Middle and ring finger of a powered prosthetic hand need a bone from knuckle to middle joint, 2,000 a year. The knuckle pivot is the origin, x toward the fingertip, y toward the pad. There a 3 mm pin crosses a base whose cheeks stand 10.2 mm apart round a 5 mm tongue; the base offers a stop face at x = 1 on its back half. A drive link with a 5 mm wide eye pushes a 2.5 mm pin at x −6.5, y −5.5, with up to 930 N when 5 kg rest on the fingertip. At x = 40 the outer bone, 9.1 mm wide, turns on another 3 mm pin. A 2 mm coupling link runs inside to that bone from the tongue, which holds it at x 6.8, y −1.7 and ends at x 9.5, and a straightening spring rests a leg at y −3. The knuckle bends 90°, the outer joint 95°. A soft pad is bonded on the front. Neighbouring fingers are 21 mm away; dust and sweat get in.

Forks at both ends and a hollow middle would mean long milling, and 2,000 a year pays for a die. I cast it in A380, ream the pivots in a jig and nickel plate it against sweat.

At the knuckle two ears, 10 mm over all, straddle the tongue with 0.1 mm of play a side. They run back into horns for the drive pin. Each is 2.4 mm thick there, so 930 N load the holes with 930 / (4.8 × 2.5) = 78 MPa. The ears are bored to 4 mm to take bushes.

The slot between the horns takes the drive link's eye. It runs on as a window in the back, up to x = 11, because the tongue's end reaches 9.7 mm from the pivot and swings out there as the finger bends. Ahead of it a trough, open toward the pad, holds the coupling link, and its floor seats the spring's leg. A cross bar just ahead of the knuckle ties the two walls together.

The body narrows from 15 to 13 mm. Its far fork is 9.3 mm wide inside. Shoulders at x = 1 meet the base and stop the finger straight. All flanks have 1.5° of draft.

The part in build123d (millimetres):

```python
"""Long first segment."""

import math
from itertools import pairwise
from build123d import *

def polar(radius, angle, about=(0, 0)):
    return (about[0] + radius * math.cos(math.radians(angle)), about[1] + radius * math.sin(math.radians(angle)))


DRAFT = 1.5
SLOPE = math.tan(math.radians(DRAFT))
SINK_M2 = 4.5
LONG = 40
KNUCKLE_W = 15
JOINT_W = 13
EARS_W = 10
CORE_W = 9.1
SLOT_W = 5.2
SIDE_GAP = 0.1
EAR_R = 4.5
HUB_R = 4
PIVOT_D = 3
BUSH_D = 4
BACK_Y = -7
RAIL_Y = 4.3
STOP_X = 1  # shoulders that stop the finger straight
WINDOW_X = 11  # end of the window in the first segment's back
FORK_L = 5.2
HORN = polar(8.5, -140)  # drive pin, about the knuckle
HORN_R = 2.5
HORN_HOLE = 2.53
HORN_PARTING = (HORN, (-3, -4.4))
WINDOW_PARTING = (HORN, (0, 0), (4.9, 3.4), (6.9, 3.8), (9, -5.8))
SPRING_WIRE = 0.55
SPRING_R = 2.75
SPRING_SEAT = -SPRING_R - SPRING_WIRE / 2


def outline(*points, radius=0):
    """A polygon, with its corners rounded if a radius is given."""
    turning = sum(a[0] * b[1] - b[0] * a[1] for a, b in pairwise([*points, points[0]]))
    with BuildSketch() as sketch:
        Polygon(*(points if turning > 0 else points[::-1]), align=None)
        if radius:
            fillet(sketch.vertices(), radius)
    return sketch.sketch


def belt(*posts):
    """The outline of a belt led anticlockwise round posts (x, y, radius); a negative radius is a hollow."""
    runs = []
    for (x0, y0, r0), (x1, y1, r1) in pairwise([*posts, posts[0]]):
        heading = math.degrees(math.atan2(y1 - y0, x1 - x0) + math.asin((r0 - r1) / math.hypot(x1 - x0, y1 - y0)))
        runs.append((polar(r0, heading - 90, (x0, y0)), polar(r1, heading - 90, (x1, y1)), heading))
    with BuildSketch() as sketch:
        with BuildLine():
            for (start, end, heading), (onward, _, _) in pairwise([*runs, runs[0]]):
                Line(start, end)
                if math.dist(end, onward) > 1e-6:
                    TangentArc(end, onward, tangent=polar(1, heading))
        make_face()
    return sketch.sketch


def cheek(profile, z0, z1, parting=((0, 0),), slot=False):
    """A side profile between z0 and z1, drafted both ways from the parting line; a slot widens from it."""
    reach = 20
    lean = reach * SLOPE * (-1 if slot else 1)
    line = [(-90, parting[0][1]), *(parting if len(parting) > 1 else ()), (90, parting[-1][1])]
    with BuildPart() as part:
        for (x0, y0), (x1, y1) in pairwise(line):
            section = outline((y0, z0), (y0 + reach, z0 + lean), (y0 + reach, z1 - lean), (y0, z1), (y0 - reach, z1 - lean), (y0 - reach, z0 + lean))
            extrude(Plane.YZ.offset(x0) * section, math.hypot(x1 - x0, y1 - y0), dir=Vector(x1 - x0, y1 - y0).normalized())
        extrude(profile, reach, both=True, mode=Mode.INTERSECT)
    return part.part


def bar_section(x, y0, y1, width, back_r, pad_r):
    """A drafted section across x, widest at y = 0, with rounded corners."""
    half = width / 2
    with BuildSketch(Plane.YZ.offset(x)) as sketch:
        add(outline((0, -half), (y1, y1 * SLOPE - half), (y1, half - y1 * SLOPE), (0, half), (y0, half + y0 * SLOPE), (y0, -half - y0 * SLOPE)))
        fillet(sketch.vertices().group_by(Axis.X)[0], back_r)
        fillet(sketch.vertices().group_by(Axis.X)[-1], pad_r)
    return sketch.sketch.face()


def drilled(d, depth, thread=0, thread_depth=0, sink=0, point=118):
    """A hole down from z = 0 with the drill's point; the thread stands at its major diameter."""
    mouth = (thread or d) / 2
    wall = [(sink / 2 + 0.8, 0.8), (mouth, mouth - sink / 2)] if sink else [(mouth, 0.8)]
    wall += [(mouth, -thread_depth), (d / 2, -thread_depth)] if thread else []
    return turned((0, 0.8), *wall, (d / 2, -depth), (0, -depth - d / 2 / math.tan(math.radians(point / 2))))


def turned(*points):
    """A profile of (radius, z) revolved about z."""
    with BuildPart() as part:
        revolve(Plane.XZ * outline(*points), Axis.Z)
    return part.part


def first_segment_casting(length):
    fork, slot, floor_end = CORE_W / 2 + SIDE_GAP, SLOT_W / 2, length - FORK_L
    with BuildPart() as segment:
        stations = [(STOP_X + 0.02, BACK_Y, KNUCKLE_W, 0.6), (8, BACK_Y, KNUCKLE_W, 2.2), (14, -6.7, JOINT_W, 3), (length + 5, -4.6, JOINT_W, 1.2)]
        loft([bar_section(x, back, 6, width, corner, 0.5) for x, back, width, corner in stations], ruled=True)
        side = belt((0, -8, 0), (length - 9, -8, 0), (length, 0, RAIL_Y), (0, RAIL_Y, 0))
        extrude(side, 10, both=True, mode=Mode.INTERSECT)
        extrude(belt((0, 0, EAR_R + 0.2), (5, 9, 0), (-5, 9, 0)), 10, both=True, mode=Mode.SUBTRACT)  # clears the base's ears
        ears = belt((*HORN, HORN_R), (-1, -7.4, -2.6), (7, -4.8, 0), (7, 4, 0), (0, 0, HUB_R))
        add(cheek(ears, -EARS_W / 2, EARS_W / 2, HORN_PARTING))
        window = outline((-12, -9), (WINDOW_X + 0.3, -9), (WINDOW_X, -5.8), (WINDOW_X + 0.4, 9), (-12, 9))
        add(cheek(window, -slot, slot, WINDOW_PARTING, slot=True), mode=Mode.SUBTRACT)
        # trough for the coupling link; the end of its floor seats the spring's leg
        trough = outline((9.4, -5.4), (12, -5.4), (length - 11, SPRING_SEAT), (floor_end, SPRING_SEAT), (floor_end, 9), (9, 9))
        add(cheek(trough, 6 * SLOPE - fork, fork - 6 * SLOPE, ((0, -6),), slot=True), mode=Mode.SUBTRACT)
        add(cheek(outline((floor_end, -9), (length + 9, -9), (length + 9, 9), (floor_end, 9)), -fork, fork, slot=True), mode=Mode.SUBTRACT)
        add(cheek(outline((4.9, 2.9), (6.9, 3.3), (6.7, 5.3), (5.1, 5.3), radius=0.4), -5.6, 5.6))  # cross bar ahead of the knuckle
    return segment.part


length = LONG

with BuildPart() as segment:
    add(first_segment_casting(length))
    Hole(BUSH_D / 2)
    with Locations(HORN):
        Hole(HORN_HOLE / 2)
    with Locations((length, 0, JOINT_W / 2)):
        add(drilled(PIVOT_D, 20, sink=SINK_M2), mode=Mode.SUBTRACT)

result = segment.part
```
